Above its rudder, an aircraft's fin needs at least 0.015 m² more fixed area, within 180 mm of extra height. The fin ends there in a section 137 mm long and 17 mm thick, with skins of 1 mm; its hinge line leans 5° aft and lies 48 mm ahead of the trailing edge. A 10 mm spar ends flush with the joint, 64 mm ahead of the hinge line, and the 5 mm rudder rod stands 12 mm proud on the hinge line and needs its upper bearing here. Between the skins, a channel that begins 14 mm ahead of the hinge line also runs up to the joint. Air loads the new tip sideways with about 16 N.

This is a hollow aerofoil with a bearing and a spar socket inside, lightly loaded and high on the tail, where mass counts against balance. Sintered PA12 gives walls of about 1.5 mm and all the inner features at once.

The tip rises about 149 mm along the fin and tapers to a chord of 89 mm, which adds 149 × 113 = 0.017 m². Its top is cut level, so the top section is turned 5° against the fin's lean.

A straight tongue of 12 mm enters the closed skins with 0.1 mm for adhesive, and its 10.2 mm bore takes the spar's end. On the hinge line, an 8 mm boss holds a 5.25 mm bore, 13 mm deep, in which the rod turns with 1 mm to spare at its end.

Two 9 mm holes through the tongue open the cavity, so that loose powder can leave it.

CAD program (build123d, mm):

```python
"""Fin tip. A radio-transparent cap, cut level at the top.

The origin lies on the hinge line, 320 mm below the joint: x runs aft, y up along the hinge line.
"""

import math
from bisect import bisect
from build123d import *

TIP_WALL = 1.1
ROD_D = 5
FLAP, FLAP_R, WEDGE, DROOP, SKIN, SKIN_END, SPAR_FACE, GLUE = 48, 5.5, 0.102, 3, 1, -4, -14, 0.1  # control surfaces
WING_L = 1600
WING = [(0, 185, 20.3, 13.2), (800, 185, 20.3, 13.2), (1060, 174, 19.3, 12.6), (1310, 151, 17.4, 11.4), (WING_L, 116, 14.4, 9.6)]
FIN_Z = 418
FIN_LEAN = 5
FIN_L = 320
FIN_TOP = 885
FIN = [(0, 193, 12, 12), (FIN_L, 89, 8.5, 8.5)]
FIN_SPAR_D = 10
FIN_SPAR_X = -64
ADD = Mode.ADD
CUT = Mode.SUBTRACT


def facing(at, z, x=None):
    return Plane(at, z_dir=z, x_dir=x).location


def block(x0, x1, y0, y1, z0, z1, mode=ADD):
    """Adds a box between these faces to the open part, or cuts it."""
    with Locations(((x0 + x1) / 2, (y0 + y1) / 2, (z0 + z1) / 2)):
        Box(abs(x1 - x0), abs(y1 - y0), abs(z1 - z0), mode=mode)


def rounds(starts, way, d, length, mode=ADD):
    """Adds round bosses that run from each start along way."""
    with Locations(*[facing(start, way) for start in starts]):
        Cylinder(d / 2, length, align=(Align.CENTER, Align.CENTER, Align.MIN), mode=mode)


def holes(starts, way, d, length):
    rounds(starts, way, d, length, CUT)


def between(rows, at):
    """The row at this station, on curves through the given rows that never overshoot them."""
    rates = [[(v - u) / (b[0] - a[0]) for u, v in zip(a, b)] for a, b in zip(rows, rows[1:])]
    slopes = [rates[0], *([2 * p * q / (p + q) if p * q > 0 else 0 for p, q in zip(a, b)] for a, b in zip(rates, rates[1:])), rates[-1]]
    k = min(max(bisect([r[0] for r in rows], at) - 1, 0), len(rows) - 2)
    h = rows[k + 1][0] - rows[k][0]
    t = (at - rows[k][0]) / h
    return [(1 + 2 * t) * (1 - t) ** 2 * a + t * (1 - t) ** 2 * h * p + t * t * (3 - 2 * t) * b + t * t * (t - 1) * h * q for a, b, p, q in zip(rows[k], rows[k + 1], slopes[k], slopes[k + 1])]


def slope_of(rows, face):
    return WEDGE + face * math.tan(math.radians(DROOP)) * (rows is WING)


def flank(rows, y, face, inset=0.0):
    """Control points (x, z) of the upper (1) or lower (-1) flank at y, from the leading edge to the skin's end."""
    _, reach, up, down = between(rows, y)
    high, slope = up if face > 0 else down, slope_of(rows, face)
    aft = [(x, FLAP_R - slope * x) for x in (-0.5 * reach, -0.2 * reach, SKIN_END)]
    crest = (32 * high - 2.75 * high - 10 * aft[0][1] - 5 * aft[1][1] - aft[2][1]) / 10
    points = [(inset - reach, 0), (inset - reach, 0.55 * high - 0.5 * inset), (0.2 * inset - 0.86 * reach, crest - 1.15 * inset), *((x, z - inset) for x, z in aft)]
    return [(x, face * z) for x, z in points]


def curve(points, y=0):
    return Edge.make_bezier(*[(x, y, z) for x, z in points])


def foil(rows, y, inset=0.0, long=1.0, thick=1.0, tail=False):
    """The section at y in x and z: whole, or with an inset the room inside the skins, and with tail that in the trailing wedge too. long and thick scale it."""
    top, low = (curve([(x * long, z * thick - face * inset * (1 - thick) * bool(z)) for x, z in flank(rows, y, face, inset)]) for face in (1, -1))
    if inset and not tail:
        return Wire([top, Edge.make_line(top @ 1, low @ 1), low])
    end = (FLAP_R - (inset + 0.3) / thick) / WEDGE if inset else FLAP
    drop, edge = end * (slope_of(rows, 1) - WEDGE) * thick, 0.3 if inset else FLAP_R - FLAP * WEDGE
    a, b = (end * long, 0, edge - drop), (end * long, 0, -edge - drop)
    return Wire([top, Edge.make_line(top @ 1, a), Edge.make_line(a, b), Edge.make_line(b, low @ 1), low])


PLUG_L = 12
ROD_END = 12


def tip_plug(rows, y):
    """Straight, so that it enters the closed skins."""
    with BuildPart() as tongue:
        extrude(Pos(0, y, 0) * Face(foil(rows, y, SKIN + GLUE)), amount=PLUG_L, dir=(0, -1, 0))
        block(SPAR_FACE - 0.6, 0, y - PLUG_L, y, -20, 20, CUT)
    return tongue.part


reach, top = FIN[1][1], (FIN_TOP - FIN_Z) / math.cos(math.radians(FIN_LEAN))
long = (between(FIN, top)[1] + FLAP) / (reach + FLAP)
section = lambda inset, drop: Pos(FLAP * (1 - long), top + 1 - drop, 0) * Rot(0, 0, FIN_LEAN) * foil(FIN, FIN_L, inset, long, 0.55, True)
with BuildPart() as tip:
    add(Solid.make_loft([Pos(0, FIN_L, 0) * foil(FIN, FIN_L), section(0, 0)]))
    add(tip_plug(FIN, FIN_L))
    add(Solid.make_loft([Pos(0, FIN_L + 3, 0) * foil(FIN, FIN_L, TIP_WALL + 0.3, 0.99, tail=True), section(TIP_WALL + 0.5, 2)]), mode=CUT)
    rounds([(0, FIN_L + 0.5, 0)], (0, 1, 0), ROD_D + 3, ROD_END + 3)
    holes([(FIN_SPAR_X, FIN_L - PLUG_L, 0)], (0, 1, 0), FIN_SPAR_D + 0.2, PLUG_L)
    holes([(x, FIN_L - PLUG_L, 0) for x in (-48, -35)], (0, 1, 0), 9, PLUG_L + 6)
    holes([(0, FIN_L, 0)], (0, 1, 0), ROD_D + 0.25, ROD_END + 1)

result = tip.part
```
